- Keeps a filler cap on its tank when a pilot opens it in the field.
- Datum: the neck's axis, which leans 8° forward; heights run along it from the tank's top.
- Neck: 126 mm outside, flared at its foot, which in front reaches up to 13 mm. Its two-turn thread, 132 mm across, starts at about 21 mm.
- Cap: up to 141.4 mm across its grips, from 19 to 47 mm high. It takes two turns to open.
- The centre of the cap's top doesn't turn. It takes a 2.9 mm tapping screw, and what it holds there must also keep the cap's ring, with a 7.2 mm hole, from coming off.
- The tether must stay on the neck with the cap off, and bend thousands of times.
- Pesticide, sun, 0 to 45 °C.
- Needed: 1,000 a year.

Polypropylene bends again and again without cracking and stands pesticides, so one 1.5 mm sheet can be collar, hinge and strap. Plain polypropylene turns brittle in the sun, so the sheet is a black, UV-stabilised grade. It is cut flat with a steel-rule die, and the strap is then bent hot over a form.

The collar has a 128 mm bore, 1 mm clear of the neck, and is 140 mm outside. It lies between 17 and 18.5 mm high, under the cap. The thread is 132 mm across, so the collar is wound on over it and can't simply lift off afterwards.

The strap is 22 mm wide. It runs out to 72 mm from the axis, just past the cap's grips at 70.7, turns back in a half circle of 14.25 mm inside radius, and ends flat on the cap's centre. Its round end has a 3.2 mm hole for the screw and, at 22 mm across, covers the ring's hole. The collar has no tongues beside the strap: out to 90 mm they would hold nothing, and their free ends, 19 mm past the grips, could catch a glove or a hose.

The model, in FreeCAD:

```python
"""Cap tether. A ring round the neck, and a strap that is turned back to the middle of the cap."""

import FreeCAD as App
import Part
from FreeCAD import Vector

CAP_D = 138
CAP_TOP = 47
TETHER_T, TETHER_W, TETHER_Z, TETHER_FOLD, TETHER_BORE = 1.5, 22, 17, 72, 128

TETHER_R = (CAP_TOP - TETHER_Z - TETHER_T) / 2

half = TETHER_W / 2

# Ring and the lower run of the strap
tether = Part.makeCylinder((CAP_D + 2) / 2, TETHER_T, Vector(0, 0, TETHER_Z))
tether = tether.fuse(Part.makeBox(TETHER_W, TETHER_FOLD, TETHER_T, Vector(-half, -TETHER_FOLD, TETHER_Z)))
tether = tether.cut(Part.makeCylinder(TETHER_BORE / 2, TETHER_T, Vector(0, 0, TETHER_Z)))

# Fold: a half ring across X
mid = CAP_TOP - TETHER_R
outer = TETHER_R + TETHER_T
p1 = Vector(-half, -TETHER_FOLD, mid - outer)
p2 = Vector(-half, -TETHER_FOLD, mid + outer)
p3 = Vector(-half, -TETHER_FOLD, mid + TETHER_R)
p4 = Vector(-half, -TETHER_FOLD, mid - TETHER_R)
profile = Part.Wire([
    Part.Arc(p1, Vector(-half, -TETHER_FOLD - outer, mid), p2).toShape(),
    Part.LineSegment(p2, p3).toShape(),
    Part.Arc(p3, Vector(-half, -TETHER_FOLD - TETHER_R, mid), p4).toShape(),
    Part.LineSegment(p4, p1).toShape(),
])
fold = Part.Face(profile).extrude(Vector(TETHER_W, 0, 0))

# Upper run of the strap, with a round end and a hole at the middle of the cap
a = Vector(-half, 0, CAP_TOP)
b = Vector(-half, -TETHER_FOLD, CAP_TOP)
c = Vector(half, -TETHER_FOLD, CAP_TOP)
d = Vector(half, 0, CAP_TOP)
profile = Part.Wire([
    Part.LineSegment(a, b).toShape(),
    Part.LineSegment(b, c).toShape(),
    Part.LineSegment(c, d).toShape(),
    Part.Arc(d, Vector(0, half, CAP_TOP), a).toShape(),
])
strap = Part.Face(profile).extrude(Vector(0, 0, TETHER_T))
strap = strap.cut(Part.makeCylinder(3.2 / 2, TETHER_T, Vector(0, 0, CAP_TOP)))

result = tether.multiFuse([fold, strap]).removeSplitter()
Part.show(result)
```
